- The axle on which a control surface of a drone's V-tail swings, 25° each way. Another shaft drives the surface.
- Distances run along the hinge from the middle of the panel's root rib, which is 8 mm wide.
- Two fixed leaves with 3.05 mm holes carry it at 60 and 172 mm. The surface around it has a 3.2 mm bore.
- Inboard it may reach to 45 mm, where the drive shaft ends. Outboard there is a blind socket, 3.3 mm wide, from 293 to 300 mm.
- It must stay in that socket wherever it slides, and must not jam when the nylon around it shrinks at −20 °C.
- Air load on the surface: 4 N.
- It sits far behind the centre of gravity, so every gram counts.
- 240 a year.

With 4 N shared by two leaves, stiffness and mass matter more than strength. A solid 3 mm steel pin would weigh 14 g. A 7075-T6 aluminium tube, 3 mm outside and 2 mm inside, weighs π/4 × 5 × 253 × 0.0028 = 2.8 g and keeps 80 % of a solid aluminium pin's stiffness.

The 3 mm diameter runs in the leaves' holes with 0.05 mm of play. The length is 253 mm in a space of 255 mm. In frost the nylon shrinks by 255 × 40 × 87·10⁻⁶ = 0.9 mm more than the pin, so about 1 mm of end room remains. Slid fully inboard, the pin still stands 5 mm in the outer socket.

It needs no head, groove or thread, since both ends are blocked. It is simply sawn from drawn tube.

The model, in CadQuery:

```python
"""Ruddervator pin. z runs outboard along the hinge from the pin's inboard end, which lies at 45 mm in the brief's distances when slid fully inboard."""

import cadquery as cq

BAND = 4  # half the root rib's width; distances along the hinge start in the rib's middle
FIN_ROWS = [(-BAND, 780, 932, 0.11), (293, 795, 915, 0.115)]
RUDDER_HINGE = [(BAND, 888), (FIN_ROWS[-1][0], 888)]
HINGE_D = 3
HINGE_BORE = 2
RUDDER_STUB = 5
DRIVE_END = 45
RUDDER_PIN_L = RUDDER_HINGE[1][0] + RUDDER_STUB - DRIVE_END

result = (
    cq.Workplane("XY")
    .circle(HINGE_D / 2)
    .circle(HINGE_BORE / 2)
    .extrude(RUDDER_PIN_L)
)
```
